Two diaphragm pumps and a flow meter hang under the front hub of a spraying drone, close to the tank. One part carries all three.

Datum: the hub floor's underside, at the machine's middle, in the upright plane on which the pumps seat; y forward, z up.

- Hub floor: M4 bolts at x = ±60 and ±134, y = -13.
- Pumps, on the front of the plane: centres x = ±104, z = -89.5; each has four M4 threads on 62 x 44 mm (x by z), a foot of 76 x 60 mm, and 0.38 kg.
- Flow meter, same side: two M4 threads at x = ±38, z = -143.5; foot 88 x 24 mm; 0.11 kg.
- Room: |x| < 150 mm; no more than 40 mm behind the plane, where the tank's fittings pass.
- Pump vibration, flight vibration, fertiliser.
- 500 a year.

The floor is level and the pumps seat on an upright plane, so an angle with a single bend connects them. At 500 a year it is laser cut and folded. 5052-H32 takes a 2 mm inside radius in 2 mm sheet without cracking and resists corrosion; it is anodised as well.

The top flange is 34 mm deep and 284 mm wide. The bolts stand 13 mm behind the face, clear of the bend, so nuts can seat flat. The face goes down 127.5 mm behind the pumps. Only the middle runs on to 171.5 mm, as a tapering tab for the flow meter.

Between the pumps is a window of 116 x 84 mm with 10 mm corners. It saves about 50 g and leaves 8 mm of sheet beside each pump's foot. All fixing holes are 4.5 mm, which takes up the tolerance of the bend. Outer corners are rounded to 5 mm, for hoses and hands.

The part in OpenSCAD (millimetres):

```openscad
// Pump bracket, built on the brief's datum. Places in the constants are measured
// from the whole machine's origin, where that datum lies at y = 260, z = 589.5.

$fn = 96;
eps = 0.1;

CLEAR_4 = 4.5;  // clearance hole for an M4 thread
ARM_Z = 615;
BEAM_H = 46;
FLOOR_Z = ARM_Z - BEAM_H / 2;
PLATE_T = 2.5;
BRACKET_T = 2;
BRACKET_R = 2;
BRACKET_Y = 260;
BRACKET_X = 142;
BRACKET_Z = [462, 418];
BRACKET_FLANGE = 34;
BRACKET_SCREWS = [for (x = [-134, -60, 60, 134]) [x, 247]];
BRACKET_WINDOW = [-58, 58, 482, 566];
BRACKET_TAB = 48;
CORNER_R = 5;
WINDOW_R = 10;
PUMP_X = 104;
PUMP_Z = 500;
PUMP_HOLES = [62, 44];
METER_Z = 446;
METER_HOLES = 76;

SIDES = [1, -1];

BRACKET_TOP = FLOOR_Z - PLATE_T;
PUMP_SCREWS = concat(
    [for (s = SIDES, sx = SIDES, sz = SIDES)
        [s * PUMP_X + sx * PUMP_HOLES[0] / 2, PUMP_Z + sz * PUMP_HOLES[1] / 2]],
    both([[METER_HOLES / 2, METER_Z]])
);

// A whole outline from its right half.
function both(half) = concat(
    half,
    [for (i = [len(half) - 1 : -1 : 0]) [-half[i][0], half[i][1]]]
);

function arc(c, r, from, to) =
    let (step = sign(to - from) * 360 / $fn)
    [for (a = [from : step : to]) c + r * [cos(a), sin(a)]];

module round_outer(r) {
    offset(r = r) offset(delta = -r) children();
}

module round_inner(r) {
    offset(r = -r) offset(delta = r) children();
}

module pad(x0, x1, y0, y1, radius) {
    round_outer(radius)
        translate([x0, y0])
            square([x1 - x0, y1 - y0]);
}

module discs(d, places) {
    for (p = places)
        translate(p)
            circle(d = d);
}

// A bent angle with its outer corner at the origin; x runs along the flange, y up the face.
module angle_section(flange, drop) {
    c = -(BRACKET_R + BRACKET_T) * [1, 1];
    polygon(concat(
        [[-flange, 0]],
        arc(c, BRACKET_R + BRACKET_T, 90, 0),
        [[0, -drop], [-BRACKET_T, -drop]],
        arc(c, BRACKET_R, 0, 90),
        [[-flange, -BRACKET_T]]
    ));
}

module pump_bracket_face(top) {
    difference() {
        round_outer(CORNER_R)
            round_inner(CORNER_R)
                polygon(both([
                    [BRACKET_X, top],
                    [BRACKET_X, BRACKET_Z[0]],
                    [BRACKET_TAB + 12, BRACKET_Z[0]],
                    [BRACKET_TAB, BRACKET_Z[1]]
                ]));
        pad(BRACKET_WINDOW[0], BRACKET_WINDOW[1], BRACKET_WINDOW[2], BRACKET_WINDOW[3], WINDOW_R);
        discs(CLEAR_4, PUMP_SCREWS);
    }
}

module bracket() {
    drop = BRACKET_TOP - BRACKET_Z[1];
    difference() {
        intersection() {
            rotate([90, 0, 90])
                linear_extrude(2 * (BRACKET_X + eps), center = true)
                    angle_section(BRACKET_FLANGE, drop + eps);

            translate([0, eps, -BRACKET_TOP])
                rotate([90, 0, 0])
                    linear_extrude(BRACKET_FLANGE + 2 * eps)
                        pump_bracket_face(BRACKET_TOP + 10);

            // rounded free corners of the flange
            translate([0, 0, -drop - 1])
                linear_extrude(drop + 2)
                    pad(-BRACKET_X, BRACKET_X, -BRACKET_FLANGE, 10, CORNER_R);
        }

        translate([0, -BRACKET_Y, -BRACKET_T - eps])
            linear_extrude(BRACKET_T + 2 * eps)
                discs(CLEAR_4, BRACKET_SCREWS);
    }
}

bracket();
```
